We need a column that holds a machine shelf above a base plate; four of them share the job. The base's top and the shelf's underside are 89 mm apart. Each plate is 10 mm thick and has a 7 mm H7 seat, 2 mm deep, facing the post on one common axis. A 4.5 mm hole runs on through the base, with room for an M4 screw that reaches 8.8 mm into the post. A 3.4 mm hole runs on through the shelf for an M3 screw that reaches 7.3 mm in. The posts must locate the shelf sideways as well as carry it. Allow 40 N down on any one post. The air is clean and dry, and surfaces are wiped with dilute alcohol. We need 1,200 a year.

Height and location are the whole task, so this is a lathe part: 303 stainless, which cuts freely and needs no coating that could flake.

The body is 10 mm in diameter and 89 mm between shoulders. A spigot of 6.98 mm at each end slips into its H7 seat. It is 1.8 mm long in a 2 mm seat, so the shoulder always lands before the spigot bottoms, and the shoulders alone set the height. After the 0.3 mm edge break each shoulder still has about 31 mm² outside the seat; 40 N on that is 1.3 MPa.

The foot is tapped M4, 10 mm deep, and the head M3, 8 mm deep, so both screws clamp before they run out of thread. Round the M4 thread the spigot keeps a wall of about 1.5 mm.

The model, in OpenSCAD:

```openscad
// Short post.

$fn = 96;

PITCH = [[2.5, 0.45], [3, 0.5], [4, 0.7], [5, 0.8], [6, 1]];
THREAD_DEPTH = [[2.5, 6.5], [3, 8], [4, 10]];  // of blind holes
SLIP_FIT = 0.02;
EDGE_BREAK = 0.3;
SHORT_POST_D = 10;
SHORT_POST_H = 89;
POST_FOOT_THREAD = 4;
SHORT_POST_THREAD = 3;
SHORT_SPIGOT_D = 7;
SPIGOT_L = 1.8;
eps = 0.01;

// A cylinder that stands on the origin, with both rims chamfered.
module boss(d, height) {
    r = d / 2;
    rotate_extrude()
        polygon([
            [0, 0],
            [r - EDGE_BREAK, 0],
            [r, EDGE_BREAK],
            [r, height - EDGE_BREAK],
            [r - EDGE_BREAK, height],
            [0, height]
        ]);
}

// A hole down from the origin.
module drilled(d, depth) {
    translate([0, 0, -depth])
        cylinder(d = d, h = depth + eps);
}

// Blind thread, with the tap drill running on for two pitches.
module tapped(m) {
    pitch = lookup(m, PITCH);
    depth = lookup(m, THREAD_DEPTH);
    drilled(m - pitch, depth + 2 * pitch);
    drilled(m, depth);
}

d = SHORT_POST_D;
height = SHORT_POST_H;
spigot = SHORT_SPIGOT_D;
top_thread = SHORT_POST_THREAD;

difference() {
    union() {
        boss(d, height);
        translate([0, 0, -SPIGOT_L])
            boss(spigot - SLIP_FIT, height + 2 * SPIGOT_L);
    }
    translate([0, 0, -SPIGOT_L])
        rotate([180, 0, 0])
            tapped(POST_FOOT_THREAD);
    translate([0, 0, height + SPIGOT_L])
        tapped(top_thread);
}
```
